A mower's engine drives a generator by a narrow V-belt, section XPZ, length 630 mm, from this pulley on its crankshaft. The shaft turns at 3,200 rpm and the generator should run between 5,000 and 5,600 rpm; its own pulley has a datum diameter of 54 mm, and it stands about 201 mm away, adjustable 9 mm out and 18 mm in. The crankshaft is 25 mm in diameter with an 8 × 7 mm key. From the belt's plane, the shaft's 30 mm collar is 13 mm above and the blade hub's end face 9 mm below, and an M10 bolt clamps everything between them with about 27 kN. The generator takes about 4 N m here. A guard leaves 106 mm of width. Grass dust and damp get in. The need is 1,000 a year.

The generator's speed settles the diameter. A datum diameter of 90 mm gives 3,200 × 90 / 54 = 5,330 rpm, and the belt length agrees: 2 × 201 + π × (45 + 27) + 18² / 201 = 630 mm. The outside is 94 mm, which leaves 6 mm to the guard on each side. At this diameter an SPZ groove has a 38° angle; it is 9.7 mm wide and 11 mm deep.

The pulley is also a spacer in the blade's clamp. Its 18 mm rim and a 4 mm boss fill the 22 mm from hub to collar. The boss is 41 mm across, wider than the collar, which presses on it with 27,000 N / 160 mm² = about 170 MPa, below its yield.

It is round and isn't welded, so it is turned from free-cutting 11SMnPb30 bar, and the keyway is broached. The torque is small; the shaft dictates the key. Zinc plating resists the damp. Both bore edges are chamfered so that it slides on.

The model, in CadQuery:

```python
"""Engine pulley."""

import math
import cadquery as cq

CRANKSHAFT_D, CRANK_KEY = 25, (8, 7, 50)
ENGINE_PULLEY_D = 94
PULLEY_W = 18
PULLEY_BOSS = 4
GROOVE_W = 9.7
GROOVE_DEPTH = 11
ENGINE_GROOVE = 38


def keyway(bore, key, z0, z1):
    """A DIN 6885 keyway along +x of a bore."""
    return (
        cq.Workplane("XY", origin=(0, 0, z0))
        .rect(keyway_depth(bore, key), key[0], centered=(False, True))
        .extrude(z1 - z0)
    )


def keyway_depth(bore, key):
    return bore / 2 + {5: 2.3, 6: 2.8, 8: 3.3}[key[0]]


def groove_width(angle, depth=GROOVE_DEPTH):
    return GROOVE_W - 2 * depth * math.tan(math.radians(angle / 2))


d = ENGINE_PULLEY_D
angle = ENGINE_GROOVE
bore = CRANKSHAFT_D
key = CRANK_KEY

r, half, boss, floor = d / 2, PULLEY_W / 2, bore / 2 + 8, groove_width(angle) / 2
sheave = (
    cq.Workplane("XZ")
    .polyline([
        (bore / 2 + 0.5, -half),
        (r, -half),
        (r, -GROOVE_W / 2),
        (r - GROOVE_DEPTH, -floor),
        (r - GROOVE_DEPTH, floor),
        (r, GROOVE_W / 2),
        (r, half),
        (boss, half),
        (boss, half + PULLEY_BOSS),
        (bore / 2 + 0.5, half + PULLEY_BOSS),
        (bore / 2, half + PULLEY_BOSS - 0.5),
        (bore / 2, 0.5 - half),
    ])
    .close()
    .revolve(360, (0, 0), (0, 1))
    .cut(keyway(bore, key, -half, half + PULLEY_BOSS))
)

result = sheave
```
